Design the front cover of a ward robot's column; 1,000 a year. Heights are from the floor, depths from the axle.

- **Frame:** screws ±65 mm at 310, face 10 behind; ±53 at 562, face 8 ahead.
- **Back cover:** seam runs from 4 behind at 250 to 30 behind at 615.
- **Below:** base cover ends at 250, with a lip inside; black arch 116 wide, top 271.
- **Neck:** 90 across, 30 behind.
- **Speakers:** 80 × 30, ±65 at 425, fronts 1 ahead, screws 45 up and down; round each front a foam gasket, 1.5 thick, pressed to 1.
- **Keys:** 96 × 15 at 524; board 14 ahead, screws ±24, 17.5 up and down.
- **Ultrasonic sensors:** two 12 mm sleeves, 395 and 420.
- **Red bars:** five, 3 wide, pitch 5.5, from 273 to 464; backing plate 30 wide, 18 ahead, screws ±21 at 294, on lugs, and one in the middle at 472.
- **Microphones:** 6 mm, ±73 at 609.

Stay within 120 mm either side and 40 ahead. Nurses push the robot by the column, and wipe it daily.

So many openings would make a costly mould if they pointed different ways. Here all of them, bosses included, point forward, so one ABS moulding comes out without a slide.

The wall is 2.5 mm. Level ribs at heights of 335, 365 and 490 mm, at least 4.5 mm deep, stiffen it against a pushing hand. They leave 34 mm free in the middle for the bars' backing plate.

Each speaker plays through 84 holes of 1.9 mm. A moulded duct with a 1.4 mm wall leads from its gasket to the grille, to keep the sound out of the column. On the outer side the column's own wall closes the duct, and a gasket of the speaker's width has no edge to press on: toward the speaker's lower end it leaves a slit of about 1 mm, which lets sound into the column. The gasket's designer is therefore asked to cut it 32 mm wide instead of 30, with the extra 2 mm on that side, so that its edge presses against the wall. Each microphone hears through seven holes of 1.2 mm.

The bars fill slots 0.1 mm wider on each side. The keys' window is 96.4 × 15.4 mm, with a collar behind it to guide them.

Frame screws enter the bosses from behind, so the chest shows none. A 3 mm lip runs up both sides and over the shoulders, behind the back cover. At the foot the wall is thinned to lap over the base's lip, which sheds water.

The model, in CadQuery:

```python
"""Column front."""

import math
import cadquery as cq

PAN_Y = 30
TILT_Z = 700
WALL = 2.5
SEAM = 0.4
CORE_DRAFT = 0.6
LAP, LIP_IN, REBATE_IN = 3, 1.35, 1.1  # half laps at the seams: length, and depth under the skin of lip and rebate
WAIST_LAP = 2
WAIST_Z = 250
FLANK_X = 58
ROOF_Z = 246
ARCH_R = 12
FRAME_TOP, FRAME_R = 271, 20  # the black arch below: its top, and the radius of its corners
SONAR_PITCH = 25
SLEEVE_D = 12
SLEEVE_RIM = 14
COLUMN = [(200, 89.5, -32, 87), (250, 88.3, -30.8, 85.8), (300, 87.2, -29.6, 84.6), (360, 86.5, -29, 85), (430, 86.5, -29, 87), (490, 87.5, -29, 90), (525, 91, -29.5, 93),
          (555, 98, -30, 96), (580, 104, -30.5, 99), (600, 106.5, -30.5, 100), (650, 106.5, -30.5, 100)]
COLUMN_N = 2.6
PARTING_Z, PARTING_LEAN = 615, 4  # the widest line meets the neck's axis here, and leans back
SHOULDER_Z, SHOULDER_HOLLOW = 612, 750  # height on the neck's axis; it rises to the sides by x * x / SHOULDER_HOLLOW
SHOULDER_FRONT, SHOULDER_BACK, SHOULDER_RIDGE, SHOULDER_EDGE = 0.85, 0.2, 14, 32  # its slopes, and the reach of its blends
COLLAR_R, COLLAR_BLEND = 42.5, 28
KEYS_Z = 524
KEYS_H = 15
KEY_EDGES = (0, 20, 48)
KEY_MAT_Y = -20.2
KEY_BOARD_Y = -14
KEY_SCREWS = [(x, z) for x in (-24, 24) for z in (-17.5, 17.5)]
GRILLE_X, GRILLE_Z, GRILLE_PITCH, GRILLE_COUNT, GRILLE_HOLE = 70, 425, (3.5, 5.4), (6, 14), 1.9
STRIPES, STRIPE_PITCH, STRIPE_W, STRIPE_LOW, STRIPE_TOP = 5, 5.5, 3, 273.5, 464
CHEST_SONAR_Y, CHEST_SONAR_Z, CHEST_SONAR_FIELD = -28.3, 407.5, 24
TRIM_Y = -18.3
TRIM_SCREWS = [(-21, 294), (21, 294), (0, 472)]
SPEAKER, SPEAKER_X, SPEAKER_Y, SPEAKER_EARS = (30, 10, 80), 65, -1, 90
GASKET_FITTED = 1
DUCT_WALL = 1.4
MIC_X, MIC_Y, MIC_Z, MIC_HOLE, MIC_PITCH = 73, 19, 609, 1.2, 2.1
NECK_R = 45
NECK_GAP = 1.5
NECK_LOW = 572
RIB_T, RIB_H = 1.1, 4.5  # ribs inside the covers: at the free edge, least height
CHEST_RIBS = (-2, (335, 365, 490))
RING_POINTS = 64
PILOT = {2.9: 2.3, 3.5: 2.8}  # pilot holes for tapping screws
SPINE_Y = (10, 48)
SPINE_FRONT_Z = 310
SPINE_HOLE_X = 65
NECK_PLATE_Y = (-8, 68)
CHEST_TAB_X = 53
SHOULDER_SCREW_Z = 562
FRONT_SCREWS = [(side * x, y, z) for side in (-1, 1) for x, y, z in ((SPINE_HOLE_X, SPINE_Y[0], SPINE_FRONT_Z), (CHEST_TAB_X, NECK_PLATE_Y[0], SHOULDER_SCREW_Z))]
Y, Z = cq.Vector(0, 1, 0), cq.Vector(0, 0, 1)
FAR = 400  # beyond any face of a piece
SIDES = (-1, 1)


def tan(degrees):
    return math.tan(math.radians(degrees))


def facing(y, x=0, z=0):
    """The workplane at this y whose sketches read in x and z; it looks forward."""
    return cq.Workplane("XZ", origin=(x, y, z))


def block(low, high, half=FAR):
    """A level slab between two heights."""
    return cq.Solid.makeBox(2 * half, 2 * FAR, high - low, cq.Vector(-half, -FAR, low))


def peg(at, way, length, d, draft=0.0):
    """A round of diameter d at its start that widens by its draft along its way."""
    if draft:
        return cq.Solid.makeCone(d / 2, d / 2 + length * tan(draft), length, cq.Vector(at), way)
    return cq.Solid.makeCylinder(d / 2, length, cq.Vector(at), way)


def boss(at, length, d, hole):
    """A cored screw boss, from its free end forward to the wall that it stands on."""
    return peg(at, -Y, length, d, CORE_DRAFT).cut(peg(at, -Y, length, hole, -CORE_DRAFT))


def between(rows, at):
    """The row at this first value, on curves that pass through the rows and never overshoot them."""
    k = min(max(sum(row[0] <= at for row in rows) - 1, 0), len(rows) - 2)
    before, a, b, after = rows[max(k - 1, 0)], rows[k], rows[k + 1], rows[min(k + 2, len(rows) - 1)]
    step = b[0] - a[0]
    t, values = min(max((at - a[0]) / step, 0), 1), []
    for i in range(1, len(a)):
        rate = (b[i] - a[i]) / step
        rates = [(q[i] - p[i]) / (q[0] - p[0]) if q is not p else rate for p, q in ((before, a), (b, after))]
        start, end = (2 * rate * r / (rate + r) if rate * r > 0 else 0 for r in rates)
        values.append((1 + 2 * t) * (1 - t) ** 2 * a[i] + t * t * (3 - 2 * t) * b[i] + t * (1 - t) * step * ((1 - t) * start - t * end))
    return values


def closed_curve(points):
    return cq.Wire.assembleEdges([cq.Edge.makeSpline(points, periodic=True, parameters=list(range(len(points) + 1)))])


def lofted(rings, wall=0.0):
    """The smooth solid through rings of points; with wall, the room that far inside it. Its ends stay flat."""
    sections = []
    for i, ring in enumerate(rings):
        below, above = rings[max(i - 1, 0)], rings[min(i + 1, len(rings) - 1)]
        moves = [(ring[(j + 1) % len(ring)] - ring[j - 1]).cross(above[j] - below[j]).normalized() * -wall for j in range(len(ring))]
        if i in (0, len(rings) - 1):
            up = (ring[len(ring) // 3] - ring[0]).cross(ring[-len(ring) // 3] - ring[0]).normalized()
            rise = sum(move.dot(up) for move in moves) / len(moves)
            moves = [move + up * (rise - move.dot(up)) for move in moves]
        sections.append(closed_curve([point + move for point, move in zip(ring, moves)]))
    return cq.Solid.makeLoft(sections)


def blend(a, b, reach):
    """The nearer of two distances, with a fillet where they meet."""
    return min(a, b) - max(reach - abs(a - b), 0) ** 3 / (6 * reach ** 2)


def parting_y(z):
    return PAN_Y + (z - PARTING_Z) * tan(PARTING_LEAN)


def off_column(x, y, z):
    """How far a point lies outside the column's sections."""
    half, front, back = between(COLUMN, z)
    off = y - parting_y(z)
    size = ((abs(x) / half) ** COLUMN_N + (off / ((back if off > 0 else front) - parting_y(z))) ** COLUMN_N) ** (1 / COLUMN_N)
    return math.hypot(x, off) * (1 - 1 / size)


def off_shoulders(x, y, z):
    """The same for the column with its sloping shoulders and the collar round the neck."""
    back = y - PAN_Y
    top = SHOULDER_Z + x * x / SHOULDER_HOLLOW - (SHOULDER_BACK if back > 0 else SHOULDER_FRONT) * (math.hypot(back, SHOULDER_RIDGE) - SHOULDER_RIDGE)
    body = -blend(-off_column(x, y, z), top - z, SHOULDER_EDGE)
    return blend(body, math.hypot(x, back) - COLLAR_R + max(NECK_LOW - z, 0) ** 2 / COLLAR_BLEND, COLLAR_BLEND)


def on_skin(off, start, turn, rise):
    """Where a ray from inside meets a skin; turn counts from the back, rise from the level."""
    way = (math.sin(turn) * math.cos(rise), math.cos(turn) * math.cos(rise), math.sin(rise))
    near, far = 1, 320
    for _ in range(18):
        mid = (near + far) / 2
        near, far = (mid, far) if off(*(s + w * mid for s, w in zip(start, way))) < 0 else (near, mid)
    return cq.Vector(start) + cq.Vector(way) * near


def rings_of(lines):
    """Whole rings from the lines that run up the right half."""
    return [[cq.Vector(-p.x, p.y, p.z) for p in half[:-1]] + list(half[:0:-1]) for half in zip(*lines)]


HALF_TURNS = [2 * math.pi * k / RING_POINTS for k in range(RING_POINTS // 2 + 1)]
COLUMN_RAYS = [(z, 0) for z in (225, 265, 305, 345, 385, 422, 455, 483, 506, 524, 538, 548)] + [(555, rise) for rise in range(0, 61, 4)] + [(644, 0)]
COLUMN_RINGS = rings_of([[on_skin(off_shoulders, (0, PAN_Y, z), turn, math.radians(rise)) for z, rise in COLUMN_RAYS] for turn in HALF_TURNS])


def column_skin(wall=0.0):
    return lofted(COLUMN_RINGS, wall)


FLANK_SEAM = FLANK_X + SEAM / 2


def arch(half, top, radius):
    """A doorway's outline."""
    spring = ROOF_Z - ARCH_R  # its width is taken here; the sides lean in by their draft
    (low_x, low), (top_x, top) = ((half - (z - spring) * tan(CORE_DRAFT), z) for z in (spring - 40, top))
    return (
        cq.Sketch()
        .polygon([(low_x, low), (top_x, top), (-top_x, top), (-low_x, low), (low_x, low)])
        .vertices(">Y")
        .fillet(radius)
    )


def tunnel_frame(gap=0.0):
    return facing(0).placeSketch(arch(FLANK_X - SEAM / 2 + gap, FRAME_TOP + gap, FRAME_R + gap)).extrude(FAR, both=True)


PARTING = cq.Plane(origin=(0, PAN_Y, PARTING_Z), xDir=(1, 0, 0), normal=(0, -1, tan(PARTING_LEAN)))  # looks forward
NECK_BORE = 2 * (NECK_R + NECK_GAP)
CHEST_SONARS = [(0, CHEST_SONAR_Y, CHEST_SONAR_Z + side * SONAR_PITCH / 2) for side in SIDES]
SPEAKER_SCREWS = [(side * SPEAKER_X, SPEAKER_Y, GRILLE_Z + end * SPEAKER_EARS / 2) for side in SIDES for end in SIDES]


def column_half():
    """The solid front of the column."""
    return (
        cq.Workplane(PARTING)
        .workplane(offset=SEAM / 2)
        .rect(FAR, 2 * FAR + 100)
        .extrude(FAR)
        .intersect(cq.Workplane(obj=block(WAIST_Z + SEAM, TILT_Z)))
        .cut(tunnel_frame(SEAM))
        .cut(peg((0, PAN_Y, NECK_LOW - 2), Z, FAR, NECK_BORE))
        .intersect(cq.Workplane(obj=column_skin()))
    )


def waist_rebate():
    """The room for the next cover's lip."""
    within = block(WAIST_Z, WAIST_Z + WAIST_LAP + SEAM).cut(block(0, FAR, FLANK_SEAM + LAP))
    return cq.Workplane(obj=column_skin(REBATE_IN).intersect(within))


def column_lap():
    """Where the front laps into the back: up both sides and over the shoulders."""
    return block(WAIST_Z + 3 * LAP, TILT_Z).cut(peg((0, PAN_Y, NECK_LOW - 2), Z, FAR, NECK_BORE + 6 * LAP))


def lip():
    """The inner half of the wall, carried straight on from the seam to lie behind the next cover."""
    seam = cq.Face.makePlane(2 * FAR + 100, 2 * FAR + 100, PARTING.origin + PARTING.zDir * (SEAM / 2), PARTING.zDir)
    ring = seam.intersect(column_skin(LIP_IN)).cut(column_skin(WALL)).intersect(column_lap())
    return [cq.Solid.extrudeLinear(face, Y * LAP) for face in ring.Faces()]


def speaker_duct(side, wall=0.0):
    """From a speaker's gasket to its grille; with wall, the passage. The column's wall closes its outer side, and the gasket must reach 2 past the speaker to meet it."""
    width, _, height = SPEAKER
    outline = cq.Sketch().rect(width + 10 - 2 * wall, height - 2 * wall).vertices().fillet(3 - wall)
    return (
        facing(SPEAKER_Y - GASKET_FITTED, side * (SPEAKER_X + 5), GRILLE_Z)
        .placeSketch(outline)
        .extrude(30, taper=CORE_DRAFT if wall else -CORE_DRAFT)
        .val()
    )


def column_ribs(start, heights, gap):
    """Level ribs that follow the wall of the front; gap: left clear in the middle."""
    ribs = []
    for z in heights:
        half, front, _ = between(COLUMN, z)
        middle = cq.Workplane("XY", origin=(0, parting_y(z), z))
        web = (
            facing(start, 0, z)
            .rect(3 * half, RIB_T)
            .extrude(50, taper=-CORE_DRAFT)
            .cut(middle.ellipse(half - WALL - RIB_H, abs(front - parting_y(z)) - WALL - RIB_H).extrude(WALL, both=True))
            .cut(middle.box(gap, FAR, 2 * WALL, combine=False))
        )
        ribs += web.solids().vals()
    return ribs


def stripes(y, length, grow=0.0):
    """The five stripes, with a round top and a clear field for the transducers."""
    width = (STRIPES - 1) * STRIPE_PITCH + STRIPE_W
    field = facing(y, 0, CHEST_SONAR_Z)
    return (
        facing(y, 0, STRIPE_LOW - grow + FAR / 2)
        .rarray(STRIPE_PITCH, 1, STRIPES, 1)
        .rect(STRIPE_W + 2 * grow, FAR)
        .extrude(length)
        .intersect(facing(y, 0, STRIPE_TOP - FAR / 2).slot2D(FAR + 2 * grow, width + 2 + 2 * grow, 90).extrude(length))
        .cut(field.slot2D(SONAR_PITCH + CHEST_SONAR_FIELD - 2 * grow, CHEST_SONAR_FIELD - 2 * grow, 90).extrude(length))
        .cut(facing(y, 0, CHEST_SONAR_Z).rect(2 * width, SONAR_PITCH + CHEST_SONAR_FIELD / 2 - 2 * grow).extrude(length))
    )


def key_window(grow, y, length, draft):
    return facing(y, 0, KEYS_Z).slot2D(2 * KEY_EDGES[-1] + 2 * grow, KEYS_H + 2 * grow).extrude(length, taper=-draft).val()


room = column_skin(WALL).cut(
    *(boss(at, 45, 7, PILOT[3.5]) for at in FRONT_SCREWS),
    *(boss(at, 30, 6, PILOT[2.9]) for at in SPEAKER_SCREWS),
    *(boss((x, TRIM_Y, z), 15, 6, PILOT[2.9]) for x, z in TRIM_SCREWS),
    *(boss((x, KEY_BOARD_Y, KEYS_Z + z), 20, 6, PILOT[2.9]) for x, z in KEY_SCREWS),
    *(boss((side * MIC_X, MIC_Y + 5, MIC_Z), 30, 9, 6.1) for side in SIDES),
    *(speaker_duct(side).cut(speaker_duct(side, DUCT_WALL)) for side in SIDES),
    key_window(1.9, KEY_MAT_Y, 15, 1),
    *column_ribs(*CHEST_RIBS, gap=34),
)

front = column_half().cut(waist_rebate()).cut(cq.Workplane(obj=room))
for piece in lip():
    front = front.union(cq.Workplane(obj=piece))
for at in FRONT_SCREWS:
    if at[1] > parting_y(at[2]) - SEAM:  # the lower bosses pass the seam to reach the frame
        front = front.union(cq.Workplane(obj=boss(at, 2 * LAP, 7, PILOT[3.5])))

front = front.cut(cq.Workplane(obj=key_window(0.2, KEY_MAT_Y + 1, 15, 1)))
for at in CHEST_SONARS:
    front = front.cut(peg(at, Y, 5, SLEEVE_D)).cut(peg(at, -Y, 5, SLEEVE_RIM + 0.4))
for side in SIDES:
    front = front.cut(
        facing(MIC_Y, side * MIC_X, MIC_Z)
        .circle(MIC_HOLE / 2)
        .polarArray(MIC_PITCH, 0, 360, 6)
        .circle(MIC_HOLE / 2)
        .extrude(30)
    )
front = front.cut(stripes(TRIM_Y, 20, 0.1))
for side in SIDES:
    front = front.cut(
        facing(SPEAKER_Y + 15, side * GRILLE_X, GRILLE_Z)
        .rarray(*GRILLE_PITCH, *GRILLE_COUNT)
        .circle(GRILLE_HOLE / 2)
        .extrude(40)
    )

result = front
```
